Ten a year are needed of a brace for a wheelchair's leg rest. It stiffens the corner where a horizontal tube leaves an upright socket.

Datum: the point where the two axes cross.

- Socket: steel, 34 mm in diameter, reaching 75 mm below the datum.
- Tube: 22 mm in diameter with a 4 mm wall, of steel that yields at 355 MPa. It runs forward, already welded to the socket all round. At 80 mm from the datum it starts to bend downward.
- Load: 1,180 N down, 250 mm ahead of the datum and 105 mm to one side.
- A clamp lever stands out sideways from the socket, 58 mm below the datum, on either side. It must stay free to turn.
- The brace is permanent.

Without a brace, the tube at the socket's face sees 1,180 N x 233 mm = 275 N m of bending and 124 N m of torsion. Together they make about 340 MPa, too close to 355. The brace moves the critical section forward to 80 mm, where bending falls to 200 N m and the stress to about 260 MPa.

It stops there because the tube's bend begins there, and a straight edge would no longer fit.

A flat plate in the plane of the two axes leaves both sides free for the lever. It is laser-cut from 6 mm S355 and welded on. It runs 58 mm along the tube and 47 mm down the socket. The inner corner is clipped by 5 mm to clear the existing weld. The free edge is hollow, with a 60 mm radius, and the nose thins to 3 mm, so that stiffness fades out along the tube.

The part in CadQuery (millimetres):

```python
"""Hanger gusset."""

import cadquery as cq

HANGER_D = 22
HANGER_Z = 453
HANGER_HEAD_D = 34
HANGER_HEAD_FOOT = 378
GUSSET_T, GUSSET_REACH = 6, 80

HEAD_FOOT = HANGER_HEAD_FOOT - HANGER_Z

rear, top, foot = -HANGER_HEAD_D / 2, -HANGER_D / 2, HEAD_FOOT + 12

result = (
    cq.Workplane("YZ")
    .polyline([
        (rear, top - 5),
        (rear - 5, top),
        (-GUSSET_REACH, top),
        (-GUSSET_REACH, top - 3),
        (rear - 30, top - 17),
        (rear - 4, foot),
        (rear, foot),
    ])
    .close()
    .extrude(GUSSET_T / 2, both=True)
    .edges("|X")
    .edges(cq.selectors.NearestToPointSelector((0, rear - 30, top - 17)))
    .fillet(60)
)
```
